- Neighbours, from one datum: plate's top face z = 0, camera's back x = 0, x pointing outward, mm.
  - Plate: M3 screws come up from below at (0, ±18).
  - Camera: a 26 × 26 case, 12 deep, 18 g, looking along +x with its axis at y 0, z 18. Two M2 threads in its back, 5 deep, at z 9 and z 27.
  - Camera plug: leaves the −y side on one camera and the +y side on the other, at x 7, between z 15 and z 21.
  - Second plate overhead at z 45.
- Job: hold a side-looking inspection camera on a sewer drone so that its aim doesn't change.
- Loads: 3 g landings and rotor vibration.
- Wet air.
- Ten a year, two to an aircraft.

The camera weighs 18 g, so strength is no issue; a steady aim is. An upright 3 mm thick backs the whole 26 mm case. At its foot a ledge, 4.7 mm thick, ends 0.3 mm under the camera. It stiffens the corner, and the case can't turn far if a screw loosens.

The plate's screws are 36 mm apart, outside the case. Each enters an 8 mm boss with a 4 mm hole for a threaded insert. The bosses are 9.5 mm tall, so the plug passes 5.5 mm above the one on its side, and they clear the case by 1 mm.

The camera's screws come from behind through 2.4 mm holes. Their heads sit in recesses 1 mm deep, which leaves 2 mm of nylon, so a 6 mm screw enters the camera by 4 mm of its 5.

Ten small brackets with bosses and a ledge suit nylon powder printing.

CAD program (CadQuery, mm):

```python
"""Camera bracket. The camera's back lies on x = 0, and its lower side over the ledge."""

import cadquery as cq

M2_CLEAR = 2.4
M2_SPOT = 4.6
INSERT_D, INSERT_L = 4, 6
INSERT_HOLE = INSERT_L + 1.5
BOSS_D = 8
CAMERA = (26, 26, 12)
CAMERA_HOLES = [(-9, 0), (9, 0)]
SIDE_CAMERA_H = 18
BRACKET_T, BRACKET_SPOT, BRACKET_HOLES = 3, 1, [(0, -18), (0, 18)]

ledge = SIDE_CAMERA_H - CAMERA[0] / 2 - 0.3
upright = (
    cq.Workplane("XY", origin=(-BRACKET_T, 0, 0))
    .box(BRACKET_T, CAMERA[1], SIDE_CAMERA_H + CAMERA[0] / 2, centered=(False, True, False))
    .edges("|X and >Z")
    .fillet(4)
)
foot = cq.Workplane("XY").slot2D(2 * BRACKET_HOLES[1][1] + BOSS_D, BOSS_D, 90).extrude(ledge)
shelf = (
    cq.Workplane("XY", origin=(4, 0, 0))
    .box(12, CAMERA[1], ledge, centered=(True, True, False))
    .edges("|Z")
    .fillet(3)
)
bosses = cq.Workplane("XY").pushPoints(BRACKET_HOLES).circle(BOSS_D / 2).extrude(INSERT_HOLE + 2)
inserts = cq.Workplane("XY").pushPoints(BRACKET_HOLES).circle(INSERT_D / 2).extrude(INSERT_HOLE)
camera_back = cq.Plane(origin=(-BRACKET_T, 0, SIDE_CAMERA_H), xDir=(0, 0, 1), normal=(-1, 0, 0))

bracket = (
    upright.union(foot)
    .union(shelf)
    .union(bosses)
    .cut(inserts)
    .copyWorkplane(cq.Workplane(camera_back))
    .pushPoints(CAMERA_HOLES)
    .cboreHole(M2_CLEAR, M2_SPOT, BRACKET_SPOT, BRACKET_T)
)

result = bracket
```
